Design the moving jaw of a bench vise. Heights are from the bench, depths from the gripping face toward the user. A hardened plate, 150 x 24 x 16 mm, forms the gripping face with its top at 156 mm; two M6 screws, 100 mm apart, reach 9.5 mm into the jaw. A slide, 55 mm wide and from 28 to 80 mm high, joins on 42 mm deep. A 20 mm screw passes through at 55 mm high and pushes on the jaw through a 37 mm washer seated 63 mm deep. Grip is 10 kN at 144 mm high, and more than double that if someone leans on the handle; the jaw may not crack then or when struck. It must pass above the bench when the vise is turned. 5,000 a year.

The jaw is a lever: the work pushes at 144 mm, the screw at 55 mm. Blows and overload call for steel that bends before it breaks, so it is drop forged in C45.

The head is 150 mm wide to back the whole plate. Below it the jaw narrows to a neck about 75 mm wide, rounded to 22 mm in side view. The critical section is about 74 x 20 mm, 44 mm below the load: 10,000 x 44 / 4,930 = 89 MPa, so 2.2 times the grip gives about 200 MPa.

A ledge below the plate takes downward blows. It sits 0.5 mm behind the gripping face.

For the slide, a flat is milled 42 mm behind the gripping face, with a shoulder at 80 mm that sets its height. The screw's 20.5 mm bore is cut in the same set-up, so it stays square to the slide. The washer's seat is 38 mm wide. The head is milled and tapped after welding. The underside is at about 22 mm, clear of the bench.

CAD program (FreeCAD, mm):

```python
"""Front jaw."""

from math import radians, tan

import FreeCAD as App
import Part
from FreeCAD import Vector

JAW_DRAFT = 4
STOCK = 1.5
HEAD_STOCK = 2
EDGE_R = 3
BASE_H = 19
FOOT_T = 9
FLOOR = BASE_H + FOOT_T
JAW_W = 150
JAW_TOP = 156
PLATE_T, PLATE_H, HEAD_T, LEDGE_H, LEDGE_SETBACK = 16, 24, 16, 4, 0.5
SEAT_Z, HEAD_BACK, HEAD_TOP = JAW_TOP - PLATE_H, PLATE_T + HEAD_T, JAW_TOP + HEAD_STOCK
SCREW_Z, SCREW_SPAN = JAW_TOP - PLATE_H / 2, 100
SCREW_D = 6
SCREW_DEPTH = 12.5
RAIL_H = 52
SLIDE_TOP = FLOOR + RAIL_H
NECK_W, NOSE_X, NOSE_Z, CHIN_Z, NECK_R = 76, -65, 86, 22, 22
BACK_X, BACK_Z, RAIL_X = -39, 108, -42
SPOT_D, SPOT_X, JAW_BORE = 38, -63, 20.5
AXIS_Z = 55


def slope(degrees):
    return tan(radians(degrees))


def mirrored(side):
    """A closed outline from the points of its +Y side."""
    return [(x, -y) for x, y in side] + side[::-1]


def prism(points, direction):
    return Part.Face(Part.makePolygon(points + points[:1])).extrude(direction)


def edges_at(solid, centres):
    return [
        edge for edge in solid.Edges
        if any(edge.CenterOfMass.distanceToPoint(centre) < 0.01 for centre in centres)
    ]


def sharp_edges(solid):
    def is_sharp(edge):
        middle = edge.valueAt(edge.getParameterByLength(edge.Length / 2))
        faces = solid.ancestorsOfType(edge, Part.Face)
        normals = [face.normalAt(*face.Surface.parameter(middle)) for face in faces]
        return normals[0].dot(normals[-1]) < 0.99

    return [edge for edge in solid.Edges if is_sharp(edge)]


def finish_head(blank):
    """Mills a jaw head square, with the plate's seat and its tapped holes."""
    envelope = Part.makeBox(JAW_W, JAW_W, JAW_TOP, Vector(-LEDGE_SETBACK - JAW_W, -JAW_W / 2, 0))
    seat = Part.makeBox(PLATE_T, 2 * JAW_W, 2 * PLATE_H, Vector(-PLATE_T, -JAW_W, SEAT_Z))
    screws = [
        Part.makeCylinder(SCREW_D / 2, PLATE_T + SCREW_DEPTH, Vector(0, y, SCREW_Z), Vector(-1, 0, 0))
        for y in (-SCREW_SPAN / 2, SCREW_SPAN / 2)
    ]
    head = blank.common(envelope).cut(seat)
    for screw in screws:
        head = head.cut(screw)
    return head


def front_jaw_profile():
    """Seen from the side: chin, back, lip of the ledge, top of the head, nose."""
    lean, run = slope(JAW_DRAFT), (-HEAD_BACK - NOSE_X) / (JAW_TOP - NOSE_Z)
    crown = STOCK + HEAD_BACK * lean
    return [(NOSE_X, CHIN_Z + (BACK_X - NOSE_X) * lean), (BACK_X, CHIN_Z), (BACK_X, BACK_Z), (1, SEAT_Z - LEDGE_H),
            (1, JAW_TOP + STOCK), (crown * run - HEAD_BACK, JAW_TOP + crown), (NOSE_X, NOSE_Z)]


def front_jaw_forging():
    """The neck is drafted toward the nose, the head toward its gripping face."""
    lean, back, wing = slope(JAW_DRAFT), -HEAD_BACK - 0.5, JAW_W / 2 + 4
    side = [(back - 40, NECK_W / 2 - 40 * lean), (back, NECK_W / 2), (back, wing), (back + 40, wing - 40 * lean)]
    height = HEAD_TOP + 10
    plan = prism([Vector(x, y, 0) for x, y in mirrored(side)], Vector(0, 0, height))
    corners = [Vector(back, y, height / 2) for y in (-NECK_W / 2, NECK_W / 2)]
    plan = plan.makeFillet(EDGE_R, edges_at(plan, corners))

    profile = prism([Vector(x, JAW_W, z) for x, z in front_jaw_profile()], Vector(0, -2 * JAW_W, 0))
    bends = [Vector(BACK_X, 0, BACK_Z), Vector(NOSE_X, 0, NOSE_Z)]
    profile = profile.makeFillet(NECK_R, edges_at(profile, bends))

    forging = plan.common(profile).Solids[0]
    return forging.makeFillet(EDGE_R, sharp_edges(forging))


# shoulder that places the rails
shoulder = Part.makeBox(-RAIL_X, JAW_W, SLIDE_TOP, Vector(RAIL_X, -JAW_W / 2, 0))
bore = Part.makeCylinder(JAW_BORE / 2, -2 * NOSE_X, Vector(0, 0, AXIS_Z), Vector(-1, 0, 0))
spotface = Part.makeCylinder(SPOT_D / 2, 5, Vector(SPOT_X, 0, AXIS_Z), Vector(-1, 0, 0))

result = finish_head(front_jaw_forging()).cut(shoulder).cut(bore).cut(spotface).removeSplitter()
Part.show(result)
```
